- Pulls a prosthetic finger shut: it joins the drive's sliding nut to the finger.
- Datum: the nut's pin, 2 mm, fixed in the nut. The link swings on it.
- The finger's pin, 3 mm, is 12.4 away. It must stay fast in the link and turn in the finger.
- The nut has a slot 1.7 wide for the link. From the pin's centre it is 1.8 to the slot's floor and 1.85 to the roof above.
- Working pull up to 740 N, when 16 kg hang from the hooked finger.
- It must give first in an overload, by stretching at about 1,200 N, so that finger, pins and screw survive.
- 800 a year; runs in grease.

Two loads set this piece: 740 N it must carry and 1,200 N at which it must stretch. Hard-rolled 301 strip yields at about 1,000 MPa, so the weakest section has to be 1.2 mm². The 1.7 slot takes strip 1.5 thick, and the waist becomes 0.8 wide. At 740 N it sees 617 MPa.

Hollow arcs of 6 mm radius lead from the waist to both eyes, so there is no notch to crack at. The nut's eye has a radius of 1.75, just inside the 1.8 to the slot's floor. Beside its 2.05 hole it keeps 2.2 mm² in all, so the waist still gives first. The other eye has a radius of 2.6 round a 2.98 hole, into which the 3 mm pin is pressed.

Laser cutting suits a flat shape without tooling. The two eyes are then drilled and reamed in a jig.

CAD program (FreeCAD, mm):

```python
"""Drive link. Hard-rolled stainless. 16 kg in the hooked finger pull it with 740 N; its waist stretches at 1200 N, before segment, pins and screw break."""

import math
import FreeCAD as App
import Part
from FreeCAD import Vector


def spot(radius, angle, about=(0, 0)):
    return about[0] + radius * math.cos(math.radians(angle)), about[1] + radius * math.sin(math.radians(angle))


PRESS = 0.02
RUN = 0.05
PIVOT_D = 3
PIN_D = 2
CRANK = (5.2, 6)
NUT_PIN = (-7.2, 6.3)
LINK_R = 2.1
FUSE_T = 1.5
FUSE_R = 1.75
FUSE_WAIST = 0.8


def outline(corners, z=0):
    """A face of lines and tangent arcs at height z, anticlockwise: (x, y) is a sharp corner, (x, y, r) an arc about that centre, hollow if r < 0."""
    corners = [(*c, 0)[:3] for c in corners]
    runs, edges = [], []
    for (x0, y0, r0), (x1, y1, r1) in zip(corners, corners[1:] + corners[:1]):
        side = math.degrees(math.atan2(y1 - y0, x1 - x0) - math.acos((r0 - r1) / math.hypot(x1 - x0, y1 - y0)))
        runs.append((side, spot(r0, side, (x0, y0)), spot(r1, side, (x1, y1))))
    for (x, y, r), (before, _, arrive), (after, leave, end) in zip(corners, runs[-1:] + runs, runs):
        if r:
            turn = (after - before) % 360 if r > 0 else -((before - after) % 360)
            middle = spot(r, before + turn / 2, (x, y))
            edges.append(Part.Arc(Vector(*arrive, z), Vector(*middle, z), Vector(*leave, z)).toShape())
        edges.append(Part.LineSegment(Vector(*leave, z), Vector(*end, z)).toShape())
    return Part.Face(Part.Wire(edges))


length = math.dist(NUT_PIN, CRANK)
link = outline([(0, 0, FUSE_R), (length / 2, -6 - FUSE_WAIST / 2, -6), (length, 0, LINK_R + 0.5), (length / 2, 6 + FUSE_WAIST / 2, -6)], -FUSE_T / 2).extrude(Vector(0, 0, FUSE_T))
link = link.cut(Part.makeCylinder((PIN_D + RUN) / 2, 2 * FUSE_T, Vector(0, 0, -FUSE_T)))
link = link.cut(Part.makeCylinder((PIVOT_D - PRESS) / 2, 2 * FUSE_T, Vector(length, 0, -FUSE_T)))

result = link
Part.show(result)
```
